Something has to keep the shoulder axle from working its way out of the robot's side. The axle is a plus-shaped bar, 7.15 mm across with arms 2.2 mm wide. It comes through the wall and ends 10 mm inside it on one side of the robot, 20 mm on the other. A link stands beside it, with its edge 5.05 mm from the axle's centre. The axle hardly turns and carries no thrust beyond jolts and a child tugging at the arm. Small fingers must be able to push the part on and pull it off, again and again, with less than 30 N. Either end should go first. We need 60,000 a year.

A ring 9.2 mm across clears the link by 0.45 mm before it is pressed on. With its tight arms toward the link it swells by 0.09 mm on that side, which leaves 0.36 mm, or 0.315 mm at the greatest squeeze. It is wider than the 8.2 mm mouth of the axle's hole, so it bears on the wall. At 4.8 mm long it uses half of the shorter axle end.

The grip has to survive many cycles and moulding scatter, so I don't rely on a tight fit all round. Two opposite arms of the axle meet a bore of 6.97 mm, 0.18 mm under their size. The other two have room at 7.4 mm. The ring is pressed slightly oval, and its whole wall acts as the spring. With 0.045 mm of scatter on both pieces, the squeeze stays between 0.09 and 0.27 mm. Taken as a plain ring with a 1.05 mm wall and a mean radius of 4.05 mm, at 2,700 MPa, it presses on each of the two arms with 11 to 34 N. At a friction of 0.2 it then slides with 5 to 14 N, to be tested. Starting it is harder. Each lead-in is a cone at 10° to the axis that reaches the tight bore 1 mm deep, so each newton on an arm costs 0.39 N of push. As long as the other two arms stay free, the ring should start with at most 27 N, also to be tested. Above a squeeze of about 0.22 mm they may not. Spreading the ring by 0.27 mm draws it in by 0.25 mm the other way, and with the scatter on both pieces the room there can shrink to 0.16 mm. All four arms then press, harder than reckoned here, and the ring could miss the 30 N limit. Before it is made, the bore across those two arms must grow from 7.4 to 7.55 mm, which costs a little grip. The model below still has 7.4 mm. A ring 9.8 mm across has a 1.35 mm wall and presses with 21 to 64 N. With lead-ins at 45°, where each newton costs 1.5 N, it would take about 32 to 96 N to start, even if its end were only half as stiff as the whole. That misses the 30 N limit, and with the 10° cones it could still take 50 N. The thinner ring has a price: at its loosest it lets the axle slip at a pull of 5 N, where the 9.8 mm one would hold 9 N. So the test must include jolts and tugs at the arm.

Acetal springs back well and slides without scuffing. Both ends have a lead-in, so either can go first. A two-plate injection mould makes it.

The model, in build123d:

```python
"""Axle lock. A ring that two of the axle's arms press oval."""

from build123d import *

GRIP = 0.18
PLAY = 0.25
AXLE, AXLE_ARM = 7.15, 2.2
DRAFT = 0.6
LEAD_IN, LEAD_IN_DEPTH = 0.176, 1  # a cone at 10 degrees to the axis
LOCK, LOCK_LENGTH = 9.2, 4.8


def disc(diameter, at=(0, 0)):
    with BuildSketch() as sketch:
        with Locations(at):
            Circle(diameter / 2)
    return sketch.sketch


def oval(span, width, at=(0, 0), angle=0):
    with BuildSketch() as sketch:
        with Locations(at):
            SlotCenterToCenter(span, width, rotation=angle)
    return sketch.sketch


def outline(*points):
    area = sum(a[0] * b[1] - a[1] * b[0] for a, b in zip(points, points[1:] + points[:1]))
    with BuildSketch() as sketch:
        Polygon(*(points if area > 0 else points[::-1]), align=None)
    return sketch.sketch


def cross(over=0, flanks=0):
    """The kit's axle section, larger all round by over, and its arms wider still by flanks."""
    with BuildSketch() as sketch:
        Rectangle(2 * AXLE, AXLE_ARM + over + flanks)
        Rectangle(AXLE_ARM + over + flanks, 2 * AXLE)
        Circle((AXLE + over) / 2, mode=Mode.INTERSECT)
    return sketch.sketch


def prism(sketch, start, end, draft=DRAFT, mode=Mode.ADD, plane=Plane.XY):
    """Extrudes a sketch from height start to end over a plane, narrowing by the draft as it goes."""
    solid = extrude(sketch, amount=abs(end - start), taper=draft, mode=Mode.PRIVATE)
    solid = solid.mirror(Plane.XY) if end < start else solid
    return add(solid.moved(plane.location * Pos(Z=start)), mode=mode)


def turned(*profile, mode=Mode.ADD, plane=Plane.XY):
    """Revolves a profile of (radius, height) about a plane's normal."""
    solid = revolve(Plane.XZ * outline(*profile), Axis.Z, mode=Mode.PRIVATE)
    return add(solid.moved(plane.location), mode=mode)


def mouth_chamfer(z, way, across):
    """A lead-in for an axle, from the face at z. It runs on past the bore's edge, so that it leaves no step beside the arms."""
    end = z + way * 2 * LEAD_IN_DEPTH
    turned((0, z), (across / 2 + LEAD_IN, z), (across / 2 - LEAD_IN, end), (0, end), mode=Mode.SUBTRACT)


with BuildPart() as piece:
    prism(disc(LOCK), 0, LOCK_LENGTH)
    prism(cross(-GRIP, GRIP + PLAY), 0, LOCK_LENGTH, 0, Mode.SUBTRACT)
    prism(oval(1, AXLE + PLAY - 1, angle=90), 0, LOCK_LENGTH, 0, Mode.SUBTRACT)
    for z, way in ((0, 1), (LOCK_LENGTH, -1)):
        mouth_chamfer(z, way, AXLE - GRIP)

result = piece.part
```
